- Function: a short flexible tie between the side plate and the front plate of an exoskeleton's shin cuff, so that the front plate can settle on the wearer's shin.
- Datum: an M4 hole in the side plate, whose outer face is flat.
- Second hole: 4.5 mm in the front plate, for an M4 screw with its nut on the plate's front, 31 mm forward of the datum and 18.5 mm toward the wearer's leg. Its face is turned 65° from the side plate's.
- Padding over the front plate leaves a gap 24 mm wide for the tie, and 5 mm of height for tie and fixing together.
- Load: the cuff carries 500 N. With two ties and two straps sharing it unevenly, allow 250 N of pull.
- Skin, sweat and constant small movement.
- Yearly need: 8.

A hinge would let the front plate swing about one axis only, while webbing lets it tilt and twist to the shin. It is also thin: 1.5 mm leaves 3.5 mm of the padding's height for a washer and a low screw head.

The strip is 22 mm wide, which leaves 1 mm each side in the 24 mm gap. At a hole, 250 N on (22 − 4.5) × 1.5 mm gives 9.5 MPa, little for woven tape. Following the two faces with a 4 mm radius at the turn makes it 61 mm long, with its 4.5 mm holes 42 mm apart. They stand 9 and 10 mm from the ends.

It is cut from a roll of polyester webbing with a hot knife, with R2 corners so that no sharp point works into the padding. The holes are melted through too. Cut cold, the weave would fray with the constant movement, and the screws could work out through the short ends. Large washers keep the screws from pulling through.

The part in FreeCAD (millimetres):

```python
"""Shin link.

The origin is not the datum hole: it lies in the middle of the end on the front plate (here the shin plate), 9 mm from that plate's hole.
x runs toward the bend, and the face at z = 1.5 lies on the front plate. The datum hole is in the end that is folded down.
"""

import math
import FreeCAD as App
import Part
from FreeCAD import Vector

CLEAR = {3: 3.4, 4: 4.5, 5: 5.5, 6: 6.6, 8: 9}
WEB_T = 1.5
TAB = 10
CUFF_X = 60
LINK_W = 22
LINK_R = 4
LINK_SCREW_Y = -16
SHIN_X = 103
SHIN_Y = -54
SHIN_T = 2
SHIN_FOLD = 14
SHIN_ANGLE = 25
SHIN_R = 3
SHIN_HOLES = 26


def k_factor(radius, t):
    return 0.38 if radius <= t else 0.43 if radius <= 3 * t else 0.5


def allowance(angle, radius, t):
    return math.radians(abs(angle)) * (radius + k_factor(radius, t) * t)


def on_facet(x, depth, to=None):
    """(x, y) in the cuff of a spot x < 0 of the shin plate's flat, or of where that facet's line reaches x = to."""
    half = allowance(SHIN_ANGLE, SHIN_R, SHIN_T) / 2
    c, s = math.cos(math.radians(SHIN_ANGLE)), math.sin(math.radians(SHIN_ANGLE))
    u, v = x + SHIN_FOLD + half, depth - SHIN_T - SHIN_R
    spot = Vector(SHIN_X - SHIN_FOLD + half + u * c + v * s, SHIN_Y + SHIN_T + SHIN_R - u * s + v * c, 0)
    if to is not None:
        spot = spot + Vector(c, -s, 0) * ((to - spot.x) / c)
    return spot


# The underside of the strap, as seen in the cuff
start = on_facet(TAB - 1 - SHIN_HOLES, SHIN_T + WEB_T)
corner = on_facet(-SHIN_HOLES, SHIN_T + WEB_T, CUFF_X)
end = Vector(CUFF_X, LINK_SCREW_Y + TAB, 0)

angle = (corner - start).getAngle(end - corner)
setback = LINK_R * math.tan(angle / 2)
near = (corner - start).Length - setback  # lengths of the two flats
far = (end - corner).Length - setback

along = Vector(math.cos(angle), 0, -math.sin(angle))  # of the folded flat
normal = Vector(math.sin(angle), 0, math.cos(angle))


def on_bend(radius, turn):
    return Vector(near + radius * math.sin(turn), -LINK_W / 2, -LINK_R + radius * math.cos(turn))


# Side profile, extruded across the width
outer_r = LINK_R + WEB_T
inner = [on_bend(LINK_R, angle * f) for f in (0, 0.5, 1)]
outer = [on_bend(outer_r, angle * f) for f in (1, 0.5, 0)]
low = Vector(0, -LINK_W / 2, 0)
high = Vector(0, -LINK_W / 2, WEB_T)
tip_in = inner[2] + along * far
tip_out = outer[0] + along * far
profile = Part.Wire([
    Part.LineSegment(low, inner[0]).toShape(),
    Part.Arc(*inner).toShape(),
    Part.LineSegment(inner[2], tip_in).toShape(),
    Part.LineSegment(tip_in, tip_out).toShape(),
    Part.LineSegment(tip_out, outer[0]).toShape(),
    Part.Arc(*outer).toShape(),
    Part.LineSegment(outer[2], high).toShape(),
    Part.LineSegment(high, low).toShape(),
])
link = Part.Face(profile).extrude(Vector(0, LINK_W, 0))

# Round the corners of both ends
link = link.makeFillet(2, [e for e in link.Edges if abs(e.Length - WEB_T) < 1e-4])

# Screw holes
far_hole = tip_in - along * TAB + Vector(0, LINK_W / 2, 0)
holes = [
    Part.makeCylinder(CLEAR[4] / 2, WEB_T + 2, Vector(TAB - 1, 0, -1)),
    Part.makeCylinder(CLEAR[4] / 2, WEB_T + 2, far_hole - normal, normal),
]

result = link.cut(holes)
Part.show(result)
```
